Design a small tie between a sheet-metal housing and the arm beside it, on a lifter's X-shaped frame. It also has to stop a sliding cup mount.

Use the hub's axis as datum, x sideways, z up, y back from the arms' front.
- The housing's side wall is the plane x = 80, from z = 154 to 382.
- The arm is a 60 mm square tube that leaves the hub 37.5 degrees from upright. Its rear face is y = 60.
- The mount is a sleeve round the arm, 70 mm square outside. Its rear wall lies between y = 61 and 65. In its working place the end toward the hub is 232 mm along the arm. Stop it slightly beyond that, so its pin always lines up.

A handle on the housing can be pulled back with 200 N at z = 360. There are four such corners, mirrored left to right and top to bottom. 1,600 a year.

A flat plate lying on the arm's rear face can reach the housing wall and stand in the sleeve's way at once. At 4 mm thick it fills y = 60 to 64, so the sleeve's rear wall meets it over 3 mm of its thickness.

The stop edge lies square to the arm at 230.5 mm, which is 1.5 mm past the working place. The pin can then always be lined up before the sleeve hits. The edge runs from the sleeve's housing-side corner to 20 mm beyond the arm's middle.

On the housing the plate has 40 mm of edge to weld, from z = 160 to 200. On the arm it starts about 177 mm from the hub. That ties the wall beyond the housing's inner corner, where it helps against a pull on the handle.

The piece is flat and has no features on either face, so turning it over makes the mirrored corner and one part serves all four. S235, laser-cut, is enough and welds easily. The outer corners are rounded to 3 mm.

The part in CadQuery (millimetres):

```python
"""Housing tab, drawn flat for the upper right corner: x runs sideways and y up from the hub's axis.

z = 0 is the middle of its thickness, which lies 62 mm behind the arms' front.
"""

import math
import cadquery as cq

ARM_ANGLE = 37.5  # from upright
SIN, COS = math.sin(math.radians(ARM_ANGLE)), math.cos(math.radians(ARM_ANGLE))
BOX_W = 160
TAB_T, TAB_FROM, TAB_ACROSS, TAB_EDGE = 4, 190, 20, (160, 200)  # joins housing and arm, and stops the cup mount
CUP_AT = 265
SLEEVE = 70
SLEEVE_L = 66
MOUNT_OVER = 1.5  # the tab stops the sleeve past its inner place, so that the pin always goes in


def along(corner):
    return cq.Vector(corner[0] * SIN, corner[1] * COS)


def across(corner):
    """Square to an arm, away from the housings."""
    return cq.Vector(corner[0] * COS, -corner[1] * SIN)


def on_arm(corner, length, side=0):
    return along(corner) * length + across(corner) * side


stop = CUP_AT - SLEEVE_L / 2 - MOUNT_OVER
corners = [on_arm((1, 1), length, side) for length, side in ((TAB_FROM, TAB_ACROSS), (stop, TAB_ACROSS), (stop, -SLEEVE / 2))]
tab = (
    cq.Workplane("XY")
    .polyline([(BOX_W / 2, TAB_EDGE[0]), *[(p.x, p.y) for p in corners], (BOX_W / 2, TAB_EDGE[1])])
    .close()
    .extrude(TAB_T / 2, both=True)
    .edges("|Z and (not <X)")
    .fillet(3)
)

result = tab
```
